Hold a 6002 ball bearing (32 mm outside, 9 wide) in the end of a conveyor roller's tube. From this part's outer face inward, the bearing lies at 7.3 to 16.3 mm and the tube starts at 6. The tube is 48.3 mm outside and bored to 45.2; its last 7.5 mm is curled in to 43.2 after assembly. Belt grooves narrow it from 25 mm on. A still cap dips two skirts in from the front, 35.4 to 37.4 mm across and 5.8 deep, and 28 to 30 across and 4.7 deep. Dust and splashes must meet a maze there, without rubbing. In one end, a clip of 0.12 × 3 mm spring strip sits here and touches bearing and tube at 15 mm depth. Loads are 190 N across and 100 N along, at -5 to 40 °C. Yearly need: 200,000.

At 200,000 a year this is an injection moulding, in PA6 because the bearing has to snap in. It passes a 0.5 mm bead on a thin lip, which stretches 3.2%. The channel round the lip runs to 10 mm, deeper than the bead, so the lip can spread. The same lip stands between the cap's skirts and forms the maze, with about 0.5 mm beside the outer skirt.

Behind the bearing a 1.8 mm floor touches only the outer ring. The sleeve is 45.4 mm, a press fit in the tube, and its neck gives the curled end something to hook behind.

Solid plastic between seat and sleeve would sink, so it is cored from the back, leaving eight 1 mm ribs to carry the load. One rib is raised as a saddle for the clip. A groove beside the bearing and a bed in the sleeve give the clip room to flex, and a pocket in that bed gives it something to hook into. Side jaws in the mould form the neck.

The part in CadQuery (millimetres):

```python
"""Bearing housing."""

import cadquery as cq
from math import radians, sqrt, tan

DRAFT, SEAT_DRAFT, SHUT_OFF = 1, 0.7, 3
CORNER = 0.5  # inside radius of the mouldings
TUBE_R = 24.15
SEAT_WALL = 1.55
BORE_R = TUBE_R - SEAT_WALL
RIM_H = 6
BORE_EDGE = 0.1
CURL_L, CURL_R = 7.5, 30
CURL_Z = RIM_H + CURL_L
BEARING_R = 16
BEARING_W = 9
BEARING_Z = 7.3
BEARING_BACK = BEARING_Z + BEARING_W
RIM_R, RIM_ROUND = 19.8, 10
SLEEVE_R = BORE_R + 0.1  # pressed into the tube, and still tight at -5 C
SEAT_R = BEARING_R - 0.1  # at mid-width, pressed over the outer ring
HOUSING_L, LEAD_L, LEAD = 21, 2, 0.4
CHANNEL_R, CHANNEL_Z = 19.2, 10  # takes the cap's outer skirt, and runs on past the bead so that the lip can spread
LIP_R, LIP_IN_R, LIP_Z = 17.1, 16.2, 2  # stands between the cap's skirts
SNAP, SNAP_LEAD = 0.5, 3.5  # bead on the lip; its 45 degree back bears on the outer ring's corner
PLASTIC = 1.8  # wall of seat, floor and web
FLOOR_R, POCKET_R = 14, 20.6
RIBS, RIB_T = 8, 1
STRIP_T, STRIP_BEND, STRIP_ROOM = 0.12, 0.5, 0.3
HALF_T = STRIP_T / 2
TUBE_STRIP_W, RING_BED, SLEEVE_BED = 3, 16.5, 21.8
SADDLE_Z = HOUSING_L - STRIP_T  # the clip lies flush, so that the press's anvil backs it while the bearing goes in
GROOVE_Z = 10.8
HOOK_Z = 10.4
HOOK_DEEP = 0.4
HOOK_ROOM = 1.5
HOOK_R = SLEEVE_BED - HOOK_DEEP + HALF_T - (STRIP_BEND + HALF_T) * (sqrt(2) - 1)


def lean(height, draft=DRAFT):
    """What the draft takes over this height."""
    return height * tan(radians(draft))


def curled(r):
    """Radius at the tube's end of the layer that lay at r before curling."""
    bend = CURL_R - (TUBE_R - r)
    return r - bend + sqrt(bend**2 - CURL_L**2)


def ring_groove():
    """Room for the tube contact's inner bow, through the housing's floor and along its seat."""
    end = (TUBE_STRIP_W + STRIP_ROOM) / 2
    mouth = end + lean(HOUSING_L - GROOVE_Z, SHUT_OFF)
    return (
        cq.Workplane("YZ")
        .workplane(offset=RING_BED)
        .polyline([(-end, GROOVE_Z), (end, GROOVE_Z), (mouth, HOUSING_L), (-mouth, HOUSING_L)])
        .close()
        .extrude(-RING_BED / 2)
    )


back, web, crest = BEARING_BACK + PLASTIC, CHANNEL_Z + PLASTIC, BEARING_Z - SNAP
seat_lean = lean(BEARING_W / 2, SEAT_DRAFT)
mouth = SEAT_R + seat_lean

# Rounded rim, neck under the tube's curl, and sleeve
outline = (
    cq.Workplane("XY")
    .moveTo(RIM_R, 0)
    .radiusArc((curled(TUBE_R), RIM_H), -RIM_ROUND)
    .lineTo(curled(SLEEVE_R), RIM_H)
    .radiusArc((SLEEVE_R, CURL_Z), TUBE_R - SLEEVE_R - CURL_R)
    .lineTo(SLEEVE_R, HOUSING_L - LEAD_L)
    .lineTo(SLEEVE_R - LEAD, HOUSING_L)
    .lineTo(0, HOUSING_L)
    .lineTo(0, 0)
    .close()
)
profile = (
    cq.Sketch()
    .face(outline.val())
    .vertices(cq.selectors.NearestToPointSelector((curled(SLEEVE_R), RIM_H, 0)))
    .fillet(BORE_EDGE)
)
housing = cq.Workplane("XZ").placeSketch(profile).revolve()

# From the front: labyrinth channel, lip with its bead, and the seat for a 6002 outer ring
front = (
    cq.Sketch()
    .polygon([
        (0, 0), (CHANNEL_R, 0), (CHANNEL_R - lean(CHANNEL_Z), CHANNEL_Z), (LIP_R + lean(CHANNEL_Z - LIP_Z), CHANNEL_Z),
        (LIP_R, LIP_Z), (LIP_IN_R, LIP_Z), (LIP_IN_R - lean(crest - SNAP_LEAD - LIP_Z), crest - SNAP_LEAD),
        (BEARING_R - SNAP, crest), (mouth, BEARING_Z - (BEARING_R - mouth)), (SEAT_R - seat_lean, BEARING_BACK),
        (0, BEARING_BACK), (0, 0),
    ])
    .vertices(cq.selectors.BoxSelector((0, CHANNEL_Z - 0.1, -1), (TUBE_R, CHANNEL_Z + 0.1, 1)))
    .fillet(CORNER)
)
housing = housing.cut(cq.Workplane("XZ").placeSketch(front).revolve())

# From the back: the floor's opening, and ribbed pockets between seat and sleeve
opening = (
    cq.Workplane("XZ")
    .polyline([
        (0, BEARING_BACK), (FLOOR_R, BEARING_BACK), (FLOOR_R + lean(PLASTIC), back), (POCKET_R, back),
        (POCKET_R + lean(HOUSING_L - back), HOUSING_L), (0, HOUSING_L),
    ])
    .close()
    .revolve()
)
housing = housing.cut(opening)
ribbed = (
    cq.Sketch()
    .circle(POCKET_R)
    .circle(BEARING_R + PLASTIC, mode="s")
    .parray(POCKET_R, 0, 360, RIBS)
    .rect(POCKET_R, RIB_T, mode="s")
    .reset()
    .vertices()
    .fillet(2 * CORNER)
)
pockets = (
    cq.Workplane(cq.Plane(origin=(0, 0, back), xDir=(0, 1, 0), normal=(0, 0, -1)))
    .placeSketch(ribbed)
    .extrude(back - web, taper=DRAFT)
    .faces("<Z")
    .edges()
    .fillet(CORNER)
)
housing = housing.cut(pockets)

# For the tube contact: a groove in the seat, a bed with a hook pocket in the sleeve, and one rib raised as the saddle
housing = housing.cut(ring_groove())
ledge, pocket = HOOK_Z + SLEEVE_BED - HOOK_R + STRIP_T, SLEEVE_BED - HOOK_DEEP
bed = (
    cq.Sketch()
    .polygon([
        (RING_BED, HOUSING_L), (RING_BED, SADDLE_Z), (SLEEVE_BED, SADDLE_Z), (SLEEVE_BED, ledge), (pocket, ledge),
        (pocket, HOOK_Z - HOOK_ROOM), (TUBE_R, HOOK_Z - HOOK_ROOM), (TUBE_R, HOUSING_L), (RING_BED, HOUSING_L),
    ])
    .vertices(cq.selectors.NearestToPointSelector((SLEEVE_BED, SADDLE_Z, 0)))
    .fillet(STRIP_BEND)
)
housing = housing.cut(
    cq.Workplane("XZ").placeSketch(bed).extrude((TUBE_STRIP_W + STRIP_ROOM) / 2, both=True)
)
saddle = (
    cq.Sketch()
    .polygon([
        (RING_BED, back), (POCKET_R + CORNER, back), (POCKET_R + CORNER, SADDLE_Z), (RING_BED, SADDLE_Z),
        (RING_BED, back),
    ])
    .vertices(cq.selectors.NearestToPointSelector((RING_BED, SADDLE_Z, 0)))
    .fillet(STRIP_BEND)
)
housing = housing.union(cq.Workplane("XZ").placeSketch(saddle).extrude(RIB_T / 2, both=True))

result = housing
```
